- Closes the front of a cargo cart's chassis box round its two caster sockets. 400 a year.
- Datum: front edge of the side plates (x = 0), centreline (y = 0), underside of the floor (z = 0).
- Side plates: outer faces at y = ±185, 86 high.
- Floor at z = 0 to 2 and top plate at z = 84 to 86 end against its inside.
- Caster sockets: 44 across, at x = 118, y = ±254.
- Ultrasonic sensor in each side, looking straight out: oval face 33 × 19 at x = 69, z = 64; M4 screws 60 apart along x; 70 long over its ears.
- Radio module on the front: flat back 64 wide; M4 screws at y = ±22, z = 63; its lead's plug needs a 16 hole between them.
- The module stands 30 out and must stay behind the deck's edge at x = 258. Hub caps reach y = ±313.
- Knocks from door frames; rain. Hands touch the edges.

The wall has to wrap two sockets and give three flat seats, one facing each way. One strip of 2 mm 5052, laser cut with all its holes and folded six times, does that without a seam at the nose. 5052 bends to an inside radius of one thickness and welds to the plates round it.

The strip is 86 mm high, so its edges finish flush with floor and top plate. The sides stand at y = ±288, which leaves 10 mm between socket and wall. Each side runs straight for about 150 mm, so the sensor's 70 mm lies clear of the bends. The front face is at x = 211; with the module it reaches 241, 17 mm behind the deck's edge.

The sensor's oval is cut 1 mm larger than its face. The module's screw holes are 5.4 mm, for M4 clinch nuts. The long outer edges are broken by 0.3 mm for hands.

The model, in FreeCAD:

```python
"""Nose wall. Here x = 0 is the cart's drive axle and z = 0 the ground; the brief's datum lies at x = 355, z = 203."""

import math

import FreeCAD as App
import Part
from FreeCAD import Vector

SHEET = 2
CLEAR = {3: 3.4, 4: 4.5, 5: 5.5, 8: 9}  # ISO 273 medium
CLINCH = {4: (5.4, 7.9, 2), 5: (6.4, 8.7, 2), 6: (8.7, 11, 4)}  # self-clinching nuts: shank, body, height
GROMMET_HOLE = 16
EDGE_BREAK = 0.3  # on cut sheet that a hand meets
SIDES = (-1, 1)  # right, left
WAIST_X = 355
FRONT_X = 566
WAIST_Y, NOSE_Y = 185, 288
NOSE_SIDE_X = (381, 531)
FRONT_Y = 224
FLOOR_Z = 203
TOP_Z = 289
SONAR_X, SONAR_Z, SONAR_OVAL, SONAR_SCREWS = 424, 267, (33, 19), 60
POD_Z = 276
POD_SCREW_Y, POD_SCREW_DROP = 22, 10


def folded(points, thickness=SHEET):
    """Section of bent sheet along its middle line; the inside radius is one thickness."""
    radius = 1.5 * thickness
    points = [Vector(x, y, 0) for x, y in points]
    runs = [(b - a).normalize() for a, b in zip(points, points[1:])]

    def side(offset):
        """Edges of one face of the sheet, to the left of the middle line if offset is positive."""
        normals = [Vector(-u.y, u.x, 0) * offset for u in runs]
        edges = []
        start = points[0] + normals[0]
        for p, u, v, m, n in zip(points[1:-1], runs, runs[1:], normals, normals[1:]):
            half = u.getAngle(v) / 2
            setback = radius * math.tan(half)
            inward = (v - u).normalize()
            a = p - u * setback + m
            b = p + v * setback + n
            middle = p + inward * (radius / math.cos(half) - radius) + (m + n).normalize() * abs(offset)
            edges.append(Part.LineSegment(start, a).toShape())
            edges.append(Part.Arc(a, middle, b).toShape())
            start = b
        edges.append(Part.LineSegment(start, points[-1] + normals[-1]).toShape())
        return edges

    right, left = side(-thickness / 2), side(thickness / 2)
    first = Part.makeLine(left[0].Vertexes[0].Point, right[0].Vertexes[0].Point)
    last = Part.makeLine(right[-1].Vertexes[-1].Point, left[-1].Vertexes[-1].Point)
    return Part.Face(Part.Wire(right + [last] + left[::-1] + [first]))


POD_SCREWS = [(s * POD_SCREW_Y, POD_Z - POD_SCREW_DROP) for s in SIDES]
POD_LEAD = (0, POD_Z - POD_SCREW_DROP)
SONAR_HOLES = [(SONAR_X + s * SONAR_SCREWS / 2, SONAR_Z) for s in SIDES]
NOSE_HALF = [(WAIST_X - SHEET / 2, WAIST_Y + 0.3), *((x, NOSE_Y - SHEET / 2) for x in NOSE_SIDE_X), (FRONT_X - SHEET / 2, FRONT_Y)]
NOSE_LINE = [(x, -y) for x, y in NOSE_HALF] + NOSE_HALF[::-1]


def pod_holes():
    holes = [(CLINCH[4][0], place) for place in POD_SCREWS] + [(GROMMET_HOLE, POD_LEAD)]
    return [Part.makeCylinder(d / 2, SHEET, Vector(FRONT_X - SHEET, y, z), Vector(1, 0, 0)) for d, (y, z) in holes]


def sonar_holes():
    holes = [
        Part.makeCylinder(CLEAR[4] / 2, 2 * NOSE_Y, Vector(x, -NOSE_Y, z), Vector(0, 1, 0))
        for x, z in SONAR_HOLES
    ]
    length, height = (v + 1 for v in SONAR_OVAL)
    r = height / 2
    flat = length / 2 - r

    def at(x, z):
        return Vector(SONAR_X + x, -NOSE_Y, SONAR_Z + z)

    oval = Part.Wire([
        Part.LineSegment(at(-flat, -r), at(flat, -r)).toShape(),
        Part.Arc(at(flat, -r), at(flat + r, 0), at(flat, r)).toShape(),
        Part.LineSegment(at(flat, r), at(-flat, r)).toShape(),
        Part.Arc(at(-flat, r), at(-flat - r, 0), at(-flat, -r)).toShape(),
    ])
    holes.append(Part.Face(oval).extrude(Vector(0, 2 * NOSE_Y, 0)))
    return holes


wall = folded(NOSE_LINE).extrude(Vector(0, 0, TOP_Z - FLOOR_Z))
wall.translate(Vector(0, 0, FLOOR_Z))
outside = [
    e for e in wall.Edges
    if abs(e.CenterOfMass.x - FRONT_X) < 0.01 and abs(e.CenterOfMass.y) < 0.01
]
wall = wall.makeChamfer(EDGE_BREAK, outside)  # runs on round the bends
wall = wall.cut(sonar_holes())
wall = wall.cut(pod_holes())

result = wall
Part.show(result)
```
